Inside a robot's base, a bundle of cables must be held so that it neither slips nor turns while the arm above swings through 340°. Two identical pieces close on the bundle.

Measured from the bundle's axis:
- Bundle: 21 mm across, wrapped in rubber tape, to be squeezed to 20 mm.
- Two posts with M4 threads stand 66 mm to either side; the pieces lie on their ends.
- Screws: M4 by 16, which need about 6 mm in the posts.
- A motor's flat side can come within 19 mm of the axis, at right angles to the line of the posts.
- The pieces go on sideways, because the cables already have plugs.
- No sharp edge may touch a cable.
- Quantity: 800 pieces a year.

Since the cables cannot be threaded through a hole, each jaw has an open slot 20 mm wide with a round end. The second jaw, turned half a turn, closes the open side, and the two round ends form a 20 mm bore. The fitter pushes them together against the tape, then tightens the screws.

The jaw is 144 mm long, to take the posts 132 mm apart, and 34 mm wide. It ends 17 mm from the bundle's axis, so 2 mm remains to the motor, and 7 mm of metal stands behind the slot. Two jaws of 5 mm leave 16 − 10 = 6 mm of screw in the posts. The holes are 4.5 mm.

Plastic would creep under the screw heads and loosen the grip, so I use 5052 aluminium sheet. It is laser-cut; a 2 mm radius at the slot's mouth and tumbling protect the cables.

The part in FreeCAD (millimetres):

```python
"""J1 harness jaw."""

import FreeCAD as App
import Part
from FreeCAD import Vector

CLEAR = {3: 3.4, 4: 4.5, 5: 5.5, 6: 6.6, 8: 9}


class Clamp:
    def __init__(self, bore, span, back, front):
        self.bore = bore
        self.span = span
        self.back = back
        self.front = front


J1_CLAMP = Clamp(20, 132, 17, 17)
JAW = 5


def post_places(clamp):
    return [(0, k * clamp.span / 2) for k in (1, -1)]


s = J1_CLAMP
half = (s.span + 12) / 2
r = s.bore / 2

# Outline with the bore open to the front
outline = Part.makePolygon([
    Vector(0, r, 0),
    Vector(s.front, r, 0),
    Vector(s.front, half, 0),
    Vector(-s.back, half, 0),
    Vector(-s.back, -half, 0),
    Vector(s.front, -half, 0),
    Vector(s.front, -r, 0),
    Vector(0, -r, 0),
])
bore = Part.Arc(Vector(0, -r, 0), Vector(-r, 0, 0), Vector(0, r, 0)).toShape()
face = Part.Face(Part.Wire(outline.Edges + [bore]))
p = face.extrude(Vector(0, 0, JAW))

# Outer corners
corners = [e for e in p.Edges
           if abs(e.CenterOfMass.z - JAW / 2) < 0.1
           and abs(e.CenterOfMass.y) > half - 0.1]
p = p.makeFillet(5, corners)

# Mouth of the bore
mouth = [e for e in p.Edges
         if abs(e.CenterOfMass.z - JAW / 2) < 0.1
         and e.CenterOfMass.x > s.front - 0.1
         and abs(e.CenterOfMass.y) < r + 1]
p = p.makeFillet(2, mouth)

# Post holes
for x, y in post_places(s):
    p = p.cut(Part.makeCylinder(CLEAR[4] / 2, JAW + 2, Vector(x, y, -1)))

result = p
Part.show(result)
```
